- Datum, in mm: centre of the port face, z up, y along the spool.
- Houses the small spool that steers oil to a larger valve below.
- Below: ISO 4401-03 face, pattern point (21.5, 15.5) at the datum, pattern x along y. Four M5 × 50 screws enter it by 8. Port O-rings are 9.25 × 1.78; a 3 × 10 spring pin sits at (16.25, 11.5).
- Spool: diameter 11.98, axis z = 24.5, moves 1.5 each way. Necks run from 3.8 to 14.2 on both sides of its middle. Galleries run T, A, P, B, T toward +y.
- Ends, y = ±37: M18 × 1 plugs with 16 × 2.5 O-rings under 25 flanges; 16 mm washers inside.
- Top, z = 48: terminal box, M3 screws at (−19, −31) and (19, 31); M4 earth post at (0, −27).
- 315 bar, tank side 206. Make 3,000 yearly.

Five galleries within 74 mm, two of them joined to one tank port, call for a cored casting. I use GJL-300 on a shell core.

The galleries are 5 mm wide at 9 mm pitch. Cast edges are too rough to time such a short stroke, so the edges at P and both Ts are machined as recesses, 14 mm in diameter and 7 mm wide. With the spool 1.5 mm off centre, P opens by 1.2 mm on one side and is sealed by 1.8 mm on the other.

A cored bridge over the bore joins the tank galleries. The bore is honed to 12 mm, 0.02 over the spool. End chambers 17 mm wide and 14 mm deep take the washers and plugs.

Screw heads sink 6 mm into the top, which leaves 42 mm under them and 8 mm of thread below. The block is 46 mm wide.

The model, in FreeCAD:

```python
"""Pilot body."""

import math

import FreeCAD as App
import Part
from FreeCAD import Vector

UP = (0, 0, 1)
DOWN = (0, 0, -1)
BACK = (0, 1, 0)
ENDS = (-1, 1)
M3 = (3, 0.5)
M4 = (4, 0.7)
RUN_OUT = 3


def size_03(x, y):
    return y - 15.5, x - 21.5


PILOT_SCREWS = [size_03(0, 0), size_03(40.5, -0.75), size_03(40.5, 31.75), size_03(0, 31)]
PILOT_PORTS = {"T": size_03(21.5, 5.1), "A": size_03(12.7, 15.5), "P": size_03(21.5, 25.9), "B": size_03(30.2, 15.5)}
PILOT_PIN = size_03(33, 31.75)
PILOT_PORT_D, PILOT_PORT_DEPTH, PILOT_RECESS_D, PILOT_RECESS_DEPTH = 6, 13, 12.7, 1.35
PILOT_PIN_D = 3
PILOT_PIN_DEPTH = 7
PILOT_W, PILOT_END, PILOT_H, PILOT_AXIS, PILOT_STOCK = 46, 37, 48, 24.5, 2
PILOT_BORE, PILOT_GALLERY_D, PILOT_GALLERY_W, PILOT_PITCH = 12, 18, 5, 9
EDGE_D, EDGE_W, BRIDGE_R, BRIDGE_W = 14, 7, 15.5, 10
EDGES = [n * PILOT_PITCH for n in (-2, 0, 2)]  # the control edges of T, P and T are recessed
CHAMBER_D, CHAMBER_DEPTH, CHAMBER_THREAD, GLAND_D, GLAND_DEPTH, GLAND_LEAD = 17, 14, 12, 20, 3.3, 1
PILOT_HOLE_D, PILOT_SINK_D, PILOT_SINK, BOX_THREAD, EARTH_AT, EARTH_THREAD = 5.5, 9.5, 6, 7, (0, -27), 8.5
NOSE_D = 18
BOX_SCREWS = [(-19, -31), (19, 31)]


def at(places, z):
    return [(x, y, z) for x, y in places]


def bore(part, places, way, d, depth):
    """Cuts a round hole at each place of the part."""
    return part.cut([Part.makeCylinder(d / 2, depth, Vector(*place), Vector(*way)) for place in places])


def tapped(part, places, way, size, depth, run_out=RUN_OUT):
    """A blind thread of size (diameter, pitch), with its core hole run_out pitches deeper."""
    d, pitch = size
    part = bore(part, places, way, d, depth)
    return bore(part, places, way, d - pitch, depth + run_out * pitch)


def mirrored(half):
    return half + [(-u, v) for u, v in reversed(half)]


def polygon(points):
    return Part.Face(Part.makePolygon(points + points[:1]))


def rounded_rectangle(width, height, radius, z=0):
    """A face in the YZ plane, centred at height z."""
    corners = []
    for sy, sz in ((1, 1), (-1, 1), (-1, -1), (1, -1)):
        centre = Vector(0, sy * (width / 2 - radius), z + sz * (height / 2 - radius))
        middle = radius * math.sqrt(0.5)
        points = [
            centre + Vector(0, sy * radius, 0),
            centre + Vector(0, sy * middle, sz * middle),
            centre + Vector(0, 0, sz * radius),
        ]
        corners.append(points if sy == sz else points[::-1])
    edges = []
    for corner, following in zip(corners, corners[1:] + corners[:1]):
        edges.append(Part.Arc(*corner).toShape())
        edges.append(Part.LineSegment(corner[2], following[0]).toShape())
    return Part.Face(Part.Wire(edges))


def arch_outline(span, width, inner, outer, radius):
    """The upper half of a rounded frame in the YZ plane."""
    frame = rounded_rectangle(2 * span + width, 2 * outer, radius + width).cut(
        rounded_rectangle(2 * span - width, 2 * inner, radius)
    )
    reach = span + width
    upper = Part.makeBox(2, 2 * reach, 2 * outer, Vector(-1, -reach, 0))
    return frame.common(upper).Faces[0]


def gallery_outline(x, drop, y):
    """A disc with a slot from its centre to (x, drop), its inner corners rounded, in the XZ plane at y."""
    r, half, fillet = PILOT_GALLERY_D / 2, PILOT_PORT_D / 2 + 1, 2
    length = math.hypot(x, drop)
    along = Vector(x / length, 0, drop / length)
    across = Vector(-along.z, 0, along.x)

    def point(u, v):
        return Vector(0, y, 0) + across * u + along * v

    # centre of the corner's fillet, and its direction from the centre of the disc
    cu = half + fillet
    cv = math.sqrt((r + fillet) ** 2 - cu**2)
    angle = math.atan2(cv, cu)
    side = [
        (r * math.cos(angle), r * math.sin(angle)),
        (cu - fillet * math.cos(angle / 2), cv - fillet * math.sin(angle / 2)),
        (half, cv),
        (half, length),
    ]
    a = [point(u, v) for u, v in side]
    b = [point(-u, v) for u, v in side]
    curves = [
        Part.Arc(a[0], a[1], a[2]),
        Part.LineSegment(a[2], a[3]),
        Part.Arc(a[3], point(0, length + half), b[3]),
        Part.LineSegment(b[3], b[2]),
        Part.Arc(b[2], b[1], b[0]),
        Part.Arc(b[0], point(0, -r), a[0]),
    ]
    return Part.Face(Part.Wire([c.toShape() for c in curves]))


def pilot_casting():
    half, end, low, top = PILOT_W / 2, PILOT_END + PILOT_STOCK, -PILOT_STOCK, PILOT_H + PILOT_STOCK
    section = mirrored([(half - 0.2, low), (half + 0.3, PILOT_AXIS), (half - 0.2, top)])
    casting = polygon([Vector(x, -end - 1, z) for x, z in section]).extrude(Vector(0, 2 * (end + 1), 0))
    section = mirrored([(end, low), (end + 0.5, PILOT_AXIS), (end, top)])
    return casting.common(polygon([Vector(-PILOT_W, y, z) for y, z in section]).extrude(Vector(2 * PILOT_W, 0, 0)))


def pilot_core():
    """Five galleries about the origin, with the tank bridge and its leg to port T"""
    width, drop = PILOT_GALLERY_W, PILOT_PORT_DEPTH - PILOT_AXIS
    arch = arch_outline(2 * PILOT_PITCH, width, BRIDGE_R - width / 2, BRIDGE_R + width / 2, 3)
    core = arch.translated(Vector(-BRIDGE_W / 2, 0, 0)).extrude(Vector(BRIDGE_W, 0, 0))
    core = core.makeFillet(2, [e for e in core.Edges if e.BoundBox.XLength < 0.1 and e.CenterOfMass.z > 1])
    for n, name in zip(range(-2, 3), "TAPBT"):
        y = n * PILOT_PITCH - width / 2
        if name == "T":
            gallery = Part.makeCylinder(PILOT_GALLERY_D / 2, width, Vector(0, y, 0), Vector(*BACK))
        else:
            gallery = gallery_outline(PILOT_PORTS[name][0], drop, y).extrude(Vector(0, width, 0))
        gallery = gallery.makeFillet(2, [e for e in gallery.Edges if e.BoundBox.YLength < 0.1])
        core = core.fuse(gallery).removeSplitter()
    leg = rounded_rectangle(BRIDGE_W, width, 2, BRIDGE_R).revolve(
        Vector(0, 0, 0), Vector(0, -1, 0), math.degrees(math.acos(drop / BRIDGE_R)) + 12
    )
    return core.fuse(leg).removeSplitter()


body = pilot_casting()
body = body.common(Part.makeBox(2 * PILOT_W, 2 * PILOT_END, PILOT_H, Vector(-PILOT_W, -PILOT_END, 0)))
body = body.cut(pilot_core().translated(Vector(0, 0, PILOT_AXIS)))
body = bore(body, [(0, -PILOT_END, PILOT_AXIS)], BACK, PILOT_BORE, 2 * PILOT_END)
for end in ENDS:
    place, way = (0, end * PILOT_END, PILOT_AXIS), (0, -end, 0)
    for d, depth in ((CHAMBER_D, CHAMBER_DEPTH), (NOSE_D, CHAMBER_THREAD), (GLAND_D, GLAND_DEPTH)):
        body = bore(body, [place], way, d, depth)
    lead = GLAND_LEAD * math.tan(math.radians(30))
    body = body.cut(Part.makeCone(GLAND_D / 2 + lead, GLAND_D / 2, GLAND_LEAD, Vector(*place), Vector(*way)))
body = bore(body, [(0, y - EDGE_W / 2, PILOT_AXIS) for y in EDGES], BACK, EDGE_D, EDGE_W)
body = bore(body, at(PILOT_PORTS.values(), 0), UP, PILOT_PORT_D, PILOT_PORT_DEPTH)
body = bore(body, at(PILOT_PORTS.values(), 0), UP, PILOT_RECESS_D, PILOT_RECESS_DEPTH)
body = bore(body, at([PILOT_PIN], 0), UP, PILOT_PIN_D, PILOT_PIN_DEPTH)
body = bore(body, at(PILOT_SCREWS, 0), UP, PILOT_HOLE_D, PILOT_H)
body = bore(body, at(PILOT_SCREWS, PILOT_H), DOWN, PILOT_SINK_D, PILOT_SINK)
body = tapped(body, at(BOX_SCREWS, PILOT_H), DOWN, M3, BOX_THREAD)
body = tapped(body, at([EARTH_AT], PILOT_H), DOWN, M4, EARTH_THREAD)

result = body.removeSplitter()
Part.show(result)
```
